We need a ring that tightens a rubber boot where a drone's arm leaves its body. A person pushes it along the arm by hand, and must be able to pull it off again with wet fingers.

The datum is the body's flat outer wall. The boot's head stands out 14 mm from it and is 44.6 mm in diameter, with its last 2 mm tapered by 1 mm a side. It must be squeezed by at least 0.3 mm a side, by the same amount on every machine. The arm inside is 38 mm in diameter with two flats, 33 mm apart.

The boot's end should be shielded from a direct water jet. The ring lives outdoors among sprays and fertiliser. Nothing else stands within 50 mm along the arm. Six go on each aircraft, so 24,000 a year.

The same squeeze every time calls for a hard stop. A 2 mm neck, 48 mm in diameter, meets the wall, so that the hand doesn't decide how far the ring goes. The squeeze displaces about 530 mm³ of rubber, which makes the boot's head some 1.2 mm longer. In a bore just as long as the head, 14 mm, a push by hand might stop short of the wall. So the bore is 17 mm deep, which leaves 1.8 mm free, and the whole ring is 20 mm long.

The bore starts at 44 mm and tapers by 0.55 degrees, which squeezes the boot 0.3 mm a side at first and about 0.4 at the end. That taper is also the mould's draft. A short 20 degree mouth, 45 mm wide, starts the ring over the rubber. At the outer end a 3 mm lip closes down to 38.6 mm, just clear of the tube's round sides, and covers the boot's end. Over the two flats a round hole would leave gaps 20 mm wide and up to 2.8 mm high, where a jet would strike the rubber. So the hole has flats too, 33.6 mm apart, which clear the arm by 0.3 mm a side.

Forty flutes, 0.8 mm deep, run lengthwise on the 52 mm head. They hold wet fingers while the hole is turned to suit the arm's flats, but not against the pull, and the 2 mm gap behind the head is too small for a fingertip. With the head alone, the ring couldn't be counted on to come off by hand. So it has a rim round its outer end, 60 mm in diameter and 3 mm thick. The rim stands 4 mm out from the head and leaves 17 mm behind it for fingertips some 15 mm thick, which pull on an edge and don't depend on friction. Glass-filled nylon stays round against the rubber's push. The mould parts round the rim, and the head narrows from there toward the wall, so neither side needs a slide.

The model, in CadQuery:

```python
"""Root ring. Pressed over the boot until its neck meets the wall, which is at z = -2. The head's face toward the wall is at z = 0, and z points out along the arm."""

import math
import cadquery as cq

Z = cq.Vector(0, 0, 1)
DRAFT = 0.7
FACE_R = 168
INNER_H, INNER_W = 38, 33  # across the arm's round sides, and across its flats
RING_D, RING_FROM, RING_TO, RING_LIP, RING_RIBS = 52, 170, 188, 3, 40
RING_RIM_D = 60  # to pull on; as thick as the lip
RING_NECK_D = 48
RING_BORE = 44


def tan(angle):
    return math.tan(math.radians(angle))


def polar(r, angle):
    return r * math.cos(math.radians(angle)), r * math.sin(math.radians(angle))


def peg(at, way, d, length, draft):
    """A pin, boss or hole that narrows along its way."""
    return cq.Solid.makeCone(d / 2, d / 2 - length * tan(draft), length, cq.Vector(*at), way)


def inset(outline, by):
    """A counterclockwise outline, moved inward with sharp corners."""
    points = [cq.Vector(x, y, 0) for x, y in outline]
    inward = [Z.cross(b - a).normalized() for a, b in zip(points, points[1:] + points[:1])]
    moved = [p + (inward[i - 1] + inward[i]) * (by / (1 + inward[i - 1].dot(inward[i]))) for i, p in enumerate(points)]
    return [(p.x, p.y) for p in moved]


def drafted(outline, z0, z1, draft=DRAFT):
    """A prism that narrows from z0 to z1."""
    low = [cq.Vector(x, y, z0) for x, y in outline]
    high = [cq.Vector(x, y, z1) for x, y in inset(outline, abs(z1 - z0) * tan(draft))]
    sides = [(low[i - 1], low[i], high[i], high[i - 1]) for i in range(len(outline))]
    faces = [cq.Face.makeFromWires(cq.Wire.makePolygon(corners, close=True)) for corners in (low, *sides, high)]
    return cq.Solid.makeSolid(cq.Shell.makeShell(faces))


def ribbed(d, depth, count, land=0.5):
    """A circle with flutes for the fingers."""
    step = 360 / count
    flank = 0.12 * step
    corners = ((0, d / 2), (land * step - flank, d / 2), (land * step, d / 2 - depth), (step - flank, d / 2 - depth))
    return [polar(r, i * step + a - corners[1][0] / 2) for i in range(count) for a, r in corners]


def turned(profile):
    """A solid of revolution about z, from (radius, height) corners."""
    return cq.Workplane("XZ").polyline(profile).close().revolve(360, (0, 0, 0), (0, 1, 0))


length, neck = RING_TO - RING_FROM, RING_FROM - FACE_R
rim, back, flat = RING_RIM_D / 2, length - RING_LIP, INNER_W / 2 + 0.3

# the arm's section, through the lip
arm = (
    cq.Workplane("XY")
    .circle(INNER_H / 2 + 0.3)
    .extrude(length)
    .intersect(cq.Workplane("XY").rect(40, 2 * flat).extrude(length))
)

result = (
    cq.Workplane(obj=drafted(ribbed(RING_D, 0.8, RING_RIBS), back, 0))
    .union(turned([(0, back), (rim - 0.5, back), (rim, back + 0.5), (rim - 0.5, length), (0, length)]))  # the mould parts where the rim is widest
    .union(cq.Workplane(obj=peg((0, 0, 0), -Z, RING_NECK_D, neck, 1)))
    .cut(cq.Workplane(obj=peg((0, 0, -neck), Z, RING_BORE, neck + length - RING_LIP, 0.55)))
    .cut(cq.Workplane(obj=peg((0, 0, -neck), Z, RING_BORE + 1, 2, 20)))
    .cut(arm)
)
```
